Two upright beams carry the column of a mobile robot across its battery bay; four are needed a year. Take the floor point under the column as datum, x rearward. Each beam fits between cross plates at x = −76 and 188, which have 4.5 mm holes 50 and 170 mm above the floor. The column's mounting plate lies on top at 189 mm, with holes for M5 at x = −55, 0 and 55. A tray hangs below at 30 mm, with one M4 screw at x = 57. The column's peak moment of 229 N m, in the beams' plane, is shared by the pair. One beam also backs two soft battery pads, 120 × 16 mm, centred 42 mm up at x = −7 and 123. Cables must cross the bay. Indoor use.

Each beam takes 115 N m between supports 264 mm apart. I cut it from 10 mm 6061 plate by laser, then drill and tap the edges. That thickness gives the M5 threads on top 2.5 mm of metal on each side.

Two windows, 102 × 110 mm with 20 mm corners, save weight and let cables through. The strip below them is 22 mm high, so the 16 mm pads have a full backing. The 27 mm strip above takes M5 threads 12 mm deep. A 22 mm post between the windows holds the tray's screw.

The moment gives a shear of 115 / 0.264 = 436 N. Half of it, over half a window's width, bends the lower strip with 11 N m, or about 14 MPa. That is low for 6061-T6.

The model, in CadQuery:

```python
"""Spine. One of the two beams under the column. x and z run from the floor point under the column; y = 0 is the beam's own middle plane."""

import cadquery as cq

FRONT = (-1, 0, 0)
REAR = (1, 0, 0)
DOWN = (0, 0, -1)
UP = (0, 0, 1)
PITCH = {4: 0.7, 5: 0.8}
FRAME_LOW, FRAME_TOP = 30, 201
BAY_FRONT_X = -76
BAY_REAR_X = 188
SPINE_T = 10
MOUNT_T = 12

SPINE_SCREW_Z = (50, 170)
MOUNT_SCREW_X = (-55, 0, 55)
TRAY_SCREW_X = 57


def tap(body, face, spots, m, depth):
    """Blind threads at spots along the face's x, with the tap drill's run-out under them."""
    core, floor = m - PITCH[m], depth + 2 * PITCH[m]
    points = [(spot, 0) for spot in spots]
    return (
        body.copyWorkplane(cq.Workplane(face))
        .pushPoints(points)
        .hole(core, floor)
        .pushPoints(points)
        .hole(m, depth)
    )


def block(xs, zs):
    """A block through the beam's thickness."""
    return (
        cq.Workplane("XZ")
        .center(sum(xs) / 2, sum(zs) / 2)
        .rect(xs[1] - xs[0], zs[1] - zs[0])
        .extrude(SPINE_T / 2, both=True)
    )


def window(xs, zs, radius):
    """A rounded rectangle through the beam."""
    return block(xs, zs).edges("|Y").fillet(radius)


top = FRAME_TOP - MOUNT_T
plate = (
    block((BAY_FRONT_X, BAY_REAR_X), (FRAME_LOW, top))
    .cut(window((-56, 46), (52, 162), 20))
    .cut(window((68, 170), (52, 162), 20))
)
plate = tap(plate, cq.Plane((BAY_FRONT_X, 0, 0), UP, FRONT), SPINE_SCREW_Z, 4, 10)
plate = tap(plate, cq.Plane((BAY_REAR_X, 0, 0), UP, REAR), SPINE_SCREW_Z, 4, 10)
plate = tap(plate, cq.Plane((0, 0, FRAME_LOW), REAR, DOWN), [TRAY_SCREW_X], 4, 10)
plate = tap(plate, cq.Plane((0, 0, top), REAR, UP), MOUNT_SCREW_X, 5, 12)

result = plate
```
